Covers are needed for two service openings in the back of a hollow aluminium beam. A motor, its plugs and a cable harness lie behind each opening. The motor is taken out through it with its pulley, and the plugs and the harness are reached through it.

Measured from the opening's centre:
- The opening is 76 by 76 mm with 8 mm corners, in a flat wall 4 mm thick.
- Four M3 threads lie on an 83 mm square.
- The beam's face is 110 mm high, centred on the opening. Its upper and lower edges are rounded to 2 mm, so 106 mm of it is flat.
- Nothing presses on the cover. It keeps fingers and dust out, and comes off with a hand tool.
- 600 a year.

A flat cover is enough, since it bears no load and the beam's face is flat. It is 92 mm square, which overlaps the opening by 8 mm all round and leaves 9 mm of the beam's face above and below.

The threads lie outside the opening's rounded corners, so the holes fall near the cover's own corners, 4.5 mm from each edge. They are 3.4 mm, for M3 button screws. An M3 by 6 passes the 1.5 mm sheet and uses the full 4 mm of thread in the wall.

Steel DC01, 1.5 mm thick, stays flat between screws 83 mm apart. The blank is laser-cut with 4 mm corners, its edges are brushed because hands hold it during service, and it is powder-coated black. There is no bend.

CAD program (build123d, mm):

```python
"""Beam hatch. Behind it the X motor, with its pulley, comes straight out, and its plugs and the harness are in reach."""

from build123d import *

SIDES = (-1, 1)
UP = (0, 0, 1)
DOWN = (0, 0, -1)
RIGHT = (1, 0, 0)
REAR = (0, 1, 0)
CLEAR = {3: 3.4, 4: 4.5, 5: 5.5, 6: 6.6, 8: 9}  # clearance holes
COVER_T = 1.5
HATCH = 92
HATCH_SCREWS = 83


def square(a, b=None, at=(0, 0)):
    """The four corners of a bolt pattern."""
    return [(at[0] + i * a / 2, at[1] + k * (b or a) / 2) for i in SIDES for k in SIDES]


def span(size, middle=0):
    return middle - size / 2, middle + size / 2


def on(points, z):
    return [(x, y, z) for x, y in points]


def pegs(points, way, d, length, mode=Mode.ADD):
    with Locations(*[Plane(p, z_dir=way) for p in points]):
        Cylinder(d / 2, length, align=(Align.CENTER, Align.CENTER, Align.MIN), mode=mode)


def holes(points, way, d, depth):
    """Holes from the points along way. One of a thread's size is tapped."""
    pegs(points, way, d, depth, Mode.SUBTRACT)


def outline(*corners):
    """A polygon; a corner's third number is its radius."""
    with BuildSketch() as sketch:
        Polygon(*[c[:2] for c in corners], align=None)
        for x, y, radius in [c for c in corners if len(c) > 2]:
            fillet(sketch.vertices().sort_by_distance((x, y, 0))[0], radius)
    return sketch.sketch


def rounded(xs, ys, radius):
    return outline((xs[0], ys[0], radius), (xs[1], ys[0], radius), (xs[1], ys[1], radius), (xs[0], ys[1], radius))


def prism(sketch, axis, ends, mode=Mode.ADD):
    """Extrudes a sketch between two places on an axis. The sketch lies in the other two, in the order x, y, z."""
    plane, way = {"x": (Plane.YZ, RIGHT), "y": (Plane.XZ, REAR), "z": (Plane.XY, UP)}[axis]
    extrude(Pos(Vector(way) * min(ends)) * (plane * sketch), amount=max(ends) - min(ends), dir=way, mode=mode)


with BuildPart() as hatch:
    prism(rounded(span(HATCH), span(HATCH), 4), "z", (-COVER_T, 0))
    holes(on(square(HATCH_SCREWS), 0), DOWN, CLEAR[3], COVER_T)

result = hatch.part
```
